When a robot's first axis overruns, a dog pushes a steel slider along the base. This part guides the slider and stops it 28° either side of the middle.

Measured from the axis, the middle line and the bed:
- Slider: foot from 242 to 312 mm out, 10 mm high; neck above it from 255.5 to 302 mm. Its flat ends stand 45 mm from its middle at 277 mm out and close in by 12° outwards.
- Blow: 45 kN along the travel, 58 mm above the bed.
- Bed: M12 threads at radius 228 (±6°, ±18°, ±31°) and 272 (±43°); 12 mm dowels at radius 226, ±42°. Its outer edge is at radius 289.
- An 8 mm gauge pin enters at radius 227.4, −12.3°.
- A skirt of 198 mm radius turns inside; the dog sweeps 34 mm above the bed.
- Hands reach it. 400 a year.

The slider must run on an arc, stop dead and not tip out. A 25 mm plate of C45 does all three. Its outline and curved window, 255 to 305 mm in radius, are cut by laser. The window's ends are flat and match the slider's, so 45 kN spreads over roughly 1,050 mm², about 43 MPa.

The blow lands some 46 mm above the window's mid-height and tries to tip the slider with about 23 kN over its 90 mm length. Two arcs milled from below, 10.5 mm deep, leave lips 14.5 mm thick over the foot, with 0.5 mm of play.

Eight counterbored M12 holes take the screws. At 40 kN each and a friction of 0.15 they would hold 48 kN through their centre. But the blow passes some 90 mm outside it, and the 23 kN on the lips pulls against the clamp, so friction holds only about 35 kN. The dowels must take the other 10 kN, which is under 100 MPa in shear. One dowel has a round hole and the other a slot that points at it, so their spacing needn't be exact. The inner edge, at 203 mm, clears the skirt by 5 mm. Upper edges are chamfered by 0.5 mm. The rim overhangs the bed by 36 mm, where fingers reach under it, so the lower edges of the rim and of the outer groove are chamfered by 0.5 mm too. All edges that stay square, as in the window, under the lips and round the holes, are deburred.

The model, in CadQuery:

```python
"""Stop guide."""

import math
import cadquery as cq

SLIP = 0.03  # a dowel's hole in the piece that comes off
PIN_FLOAT = 1  # a dowel that only sets an angle stands in a slot, with so much room towards and away from the first dowel or the pilot
ARRIS = 0.5
CLEAR = {3: 3.4, 4: 4.5, 5: 5.5, 6: 6.6, 8: 9, 10: 11, 12: 13.5, 20: 22}
HEAD = {3: 5.5, 4: 7, 5: 8.5, 6: 10, 8: 13, 10: 16, 12: 18}


def polar(r, angle, centre=(0, 0)):
    return centre[0] + r * math.cos(math.radians(angle)), centre[1] + r * math.sin(math.radians(angle))


def swung(spot, angle, centre=(0, 0)):
    return polar(spot[1], angle + 90, polar(spot[0], angle, centre))


LEDGE_R = 289
LEDGE_PITCH = 360 / 27
DOG_ANGLE = -8 * LEDGE_PITCH
GUIDE_ANGLE = DOG_ANGLE + 180
SLIDER_TRAVEL, SLIDER_PLAY = 28, 0.5  # degrees each way; mm
SLIDER_BAR = (70, 90, 80)
SLIDER_R = 277
SLIDER_FOOT = 10
SLIDER_LEAN = 12
GUIDE_R = (203, 325)
GUIDE_WINDOW = (255, 305)
GUIDE_SPAN = 46
GUIDE_THICKNESS = 25
GUIDE_GROOVES = ((250, 41), (306, 37))  # under the lips: radius, half angle
GUIDE_SCREWS, GUIDE_PINS = (tuple(polar(r, side * a) for r, a in spots for side in (-1, 1)) for spots in (((228, 6), (228, 18), (228, 31), (272, 43)), ((226, 42),)))
ZERO_1 = (110, 199)


def kidney(d, r, half, depth):
    """A slot on the short arc about the origin."""
    inner, outer = r - d / 2, r + d / 2
    return (
        cq.Workplane("XY")
        .moveTo(*polar(inner, -half))
        .threePointArc((inner, 0), polar(inner, half))
        .threePointArc(swung((r, d / 2), half), polar(outer, half))
        .threePointArc((outer, 0), polar(outer, -half))
        .threePointArc(swung((r, -d / 2), -half), polar(inner, -half))
        .close()
        .extrude(depth)
    )


GUIDE_SUNK = 12


def slider_end(x, side):
    return x, side * (SLIDER_BAR[1] / 2 - (x - SLIDER_R) * math.tan(math.radians(SLIDER_LEAN)))


def band(radii, within):
    """The part of a ring that lies within an outline."""
    # The ring's seam is turned to the far side of the origin
    ring = (
        cq.Workplane("XY")
        .circle(radii[1])
        .circle(radii[0])
        .extrude(GUIDE_THICKNESS)
        .rotate((0, 0, 0), (0, 0, 1), 180)
    )
    return ring.intersect(cq.Workplane("XY").polyline(within).close().extrude(GUIDE_THICKNESS))


ends = [swung(slider_end(x, side), side * SLIDER_TRAVEL) for x, side in ((200, -1), (400, -1), (400, 1), (200, 1))]
sector = [(0, 0), polar(LEDGE_R, -GUIDE_SPAN), polar(400, -29), polar(400, 29), polar(LEDGE_R, GUIDE_SPAN)]

# The edges of its upper face are broken
piece = band(GUIDE_R, sector).cut(band(GUIDE_WINDOW, ends)).faces(">Z").edges().chamfer(ARRIS)

for r, half in GUIDE_GROOVES:
    piece = piece.cut(kidney(18, r, half, SLIDER_FOOT + SLIDER_PLAY))

# The slot points at the first dowel, so it sets the angle and leaves their distance free
pin_slot = (
    cq.Workplane("XY", origin=(*GUIDE_PINS[1], 0))
    .slot2D(2 * PIN_FLOAT + 12 + SLIP, 12 + SLIP, 90)
    .extrude(20)
)

piece = (
    piece.cut(pin_slot)
    .faces(">Z")
    .workplane(origin=(0, 0, 0))
    .pushPoints(GUIDE_SCREWS)
    .cboreHole(CLEAR[12], HEAD[12] + 1, GUIDE_SUNK)
    .pushPoints(GUIDE_PINS[:1])
    .hole(12 + SLIP)
    .pushPoints([swung(ZERO_1, -GUIDE_ANGLE)])
    .hole(8)
)

# Fingers reach the lower edges beyond the bed
result = piece.edges("<Z").filter(lambda e: e.positionAt(0.5).Length > LEDGE_R).chamfer(ARRIS)
```
